Design the one visible post of an exhibition piece. Heights count from its lower end, angles from x. Below, it stands in an 18.2 mm bore, 45 mm deep. A frame with an 18.3 mm bore rests on a DIN 471 circlip for 18 mm shafts, whose top face is at 337. A hub slides over the top end from 507 to 540 and rests on it.

M3 x 10 screws come in radially at 120°, at heights 18, 36, 344, 361 and 513, and each has 3 mm left to grip in the post. Three leads, two of 3 mm and one of 1.6 mm, rise inside and come out at height 376, at 180°, through a grommet for a 10 mm hole.

It carries 2.6 kg and a sideways push of 20 N at height 582. Visitors look straight at it. Five a year.

Leads inside and screws from outside call for a tube with a wall thick enough to tap. An 18 x 3 mm stainless tube gives each M3 screw six turns of thread and leaves a 12 mm bore for the leads. Stainless also polishes well and needs no coating.

The push makes 20 x 537 = 10.7 N m just above the lower bore. Over a section modulus of 459 mm³ that is 23 MPa, and about 30 MPa at the screw hole just below, far under the steel's yield.

The tube is sawn to 540 mm. The circlip's groove, 17 mm in diameter and 1.3 mm wide, is turned. The five M3 holes lie in one line, so they are drilled in one setting, through one wall only. The 10 mm lead hole sits 60° round from them, above the frame's screws. Polishing comes last.

The model, in CadQuery:

```python
"""Pole."""

import cadquery as cq

HUB_Z = 600  # hub centre over the floor
CAGE_FOOT = -245
POLE_TOP = -42
HUB_SCREW_Z = -69
POLE_D = 18
POLE_WALL = 3
CLIP_T = 1.2
CLIP_GROOVE_D = 17
CLIP_GROOVE_W = 1.3
CAGE_SCREW_Z = (-238, -221)
POLE_SCREW_M = 3
POLE_SCREW_TURN = 120
WIRE_HOLE_D, WIRE_HOLE_Z, WIRE_HOLE_TURN = 10, -206, 180
BASE_T = 10
FOOT_H = 8
BASE_TOP = FOOT_H + BASE_T
FLANGE_SCREW_Z = (18, 36)
POLE_L = HUB_Z + POLE_TOP - BASE_TOP


def radial_holes(turn, d, heights):
    """Cutters from the pole's axis outward, one at each height."""
    return (
        cq.Workplane("YZ")
        .pushPoints([(0, z) for z in heights])
        .circle(d / 2)
        .extrude(POLE_D / 2)
        .rotate((0, 0, 0), (0, 0, 1), turn)
    )


def make_ring(bore, outside, width):
    return cq.Workplane("XY").circle(outside / 2).circle(bore / 2).extrude(width)


def on_pole(z):
    return HUB_Z + z - BASE_TOP


POLE_SCREW_Z = (*FLANGE_SCREW_Z, *map(on_pole, CAGE_SCREW_Z), on_pole(HUB_SCREW_Z))

clip_groove = make_ring(CLIP_GROOVE_D, POLE_D + 2, CLIP_GROOVE_W).translate(
    (0, 0, on_pole(CAGE_FOOT) - CLIP_T)
)

result = (
    make_ring(POLE_D - 2 * POLE_WALL, POLE_D, POLE_L)
    .cut(clip_groove)
    .cut(radial_holes(POLE_SCREW_TURN, POLE_SCREW_M, POLE_SCREW_Z))
    .cut(radial_holes(WIRE_HOLE_TURN, WIRE_HOLE_D, [on_pole(WIRE_HOLE_Z)]))
)
```
